This part carries a bumper gripper out from a robot's tool flange, whose face is the datum. The flange is 200 mm across, with a 100 mm recess, M12 threads every 30° on a 160 mm circle and a 12 mm pin in the place of one. At 360 mm out, a 12 mm plate is held by four M10 × 30 screws in a rectangle of 104 × 44 mm, whose short side points toward the pin. A hose support needs two M8 threads, 28 mm apart across the axis, on a pad 160 mm out and 58 mm off the axis, opposite the pin. Gripper and moulding load it with 0.8 kN from any side, 570 mm out. 300 a year.

The load bends the part with 800 × 0.57 = 456 Nm from any side, so a round tube suits it. With 86 mm outside and a 9 mm wall the section modulus is 38,000 mm³, and the stress is 12 MPa. That lets me use cast A356 and keep weight off the robot's wrist.

Casting also gives both flanges and the pad in one piece, where a tube would need three welds. It is cast lying round a core; then flange and head are turned.

The flange is 192 mm across and 16 mm thick, with a 6 mm pilot for the recess, six 13.5 mm holes and a reamed hole for the pin. A cone spreads the load from tube to flange, and its 128 mm root leaves room for the screw heads. The head is 140 mm across, so the M10 threads, 21 mm long, lie in solid metal. The pad stands 15 mm proud, which keeps the M8 holes from breaking into the bore.

The part in CadQuery (millimetres):

```python
"""Boom."""

import math
import cadquery as cq

LEAD = 0.8  # lead-in chamfers
PLAY = 0.06  # off the diameter of a pilot or a journal
PITCH = {8: 1.25, 10: 1.5}
CLEAR = {12: 13.5}
DISC_D = 200
DISC_PCD = 160
DISC_RECESS = 100
BOOM_L, BOOM_D, BOOM_FLANGE, BOOM_HEAD, YOKE_T = 360, 86, 16, 140, 12


def tapped(d, length, grip):
    """The cutter of a tapped hole, from z = 0 down, for a screw whose thread begins after grip."""
    thread = length - grip + 2 * PITCH[d]
    depth = thread + 2 * PITCH[d]
    r = (d - PITCH[d]) / 2
    return (
        cq.Workplane("XZ")
        .polyline([(0, 0), (d / 2, 0), (d / 2, -thread), (r, -thread), (r, -depth), (0, -depth - 0.6 * r)])
        .close()
        .revolve(360, (0, 0), (0, 1))
        .val()
    )


SHEET_T = 6
POST_Y, POST_Z = BOOM_D / 2 + 15, 160  # foot of the hose post, on the boom
BORE_R = BOOM_D / 2 - 9
PILOT_R = DISC_RECESS / 2 - PLAY / 2
FLANGE_R = DISC_D / 2 - 4
HEAD_R = BOOM_HEAD / 2

BOOM = [
    (BORE_R, -6),
    (PILOT_R - LEAD, -6),
    (PILOT_R, -6 + LEAD),
    (PILOT_R, 0),
    (FLANGE_R - LEAD, 0),
    (FLANGE_R, LEAD),
    (FLANGE_R, BOOM_FLANGE),
    (64, BOOM_FLANGE),
    (64, BOOM_FLANGE + 8),
    (BOOM_D / 2, BOOM_FLANGE + 30),
    (BOOM_D / 2, BOOM_L - 36),
    (HEAD_R, BOOM_L - 22),
    (HEAD_R, BOOM_L - LEAD),
    (HEAD_R - LEAD, BOOM_L),
    (BORE_R, BOOM_L),
]
boom = cq.Workplane("XZ").polyline(BOOM).close().revolve(360, (0, 0), (0, 1))

# drafted pad under the hose post, kept clear of the bore
pad_root = 23 + 24 * math.tan(math.radians(3))
boom_pad = (
    cq.Workplane("XY", origin=(0, 0, POST_Z))
    .polyline([(0, POST_Y - 24), (pad_root, POST_Y - 24), (23, POST_Y), (0, POST_Y)])
    .close()
    .revolve(360, (0, 0), (0, 1))
    .faces(">Y")
    .edges()
    .fillet(2)
    .cut(cq.Workplane("XY").circle((BOOM_D - 12) / 2).extrude(BOOM_L))
)

# clearance holes and dowel hole of the flange
boom_screws = (
    cq.Workplane("XY")
    .polarArray(DISC_PCD / 2, 0, 360, 6)
    .circle(CLEAR[12] / 2)
    .extrude(BOOM_FLANGE)
)
flange_dowel = cq.Workplane("XY").center(0, -DISC_PCD / 2).circle(12 / 2).extrude(BOOM_FLANGE)

# tapped holes for the yoke and for the foot of the hose post
yoke_tap = tapped(10, 30, YOKE_T)
yoke_screws = (
    cq.Workplane("XY", origin=(0, 0, BOOM_L))
    .rarray(104, 44, 2, 2)
    .eachpoint(lambda loc: yoke_tap.moved(loc), True)
)
foot_tap = tapped(8, 20, SHEET_T)
foot_screws = (
    cq.Workplane("ZX", origin=(0, POST_Y, POST_Z))
    .pushPoints([(0, -14), (0, 14)])
    .eachpoint(lambda loc: foot_tap.moved(loc), True)
)

result = (
    boom.union(boom_pad)
    .cut(boom_screws)
    .cut(flange_dowel)
    .cut(yoke_screws)
    .cut(foot_screws)
)
```
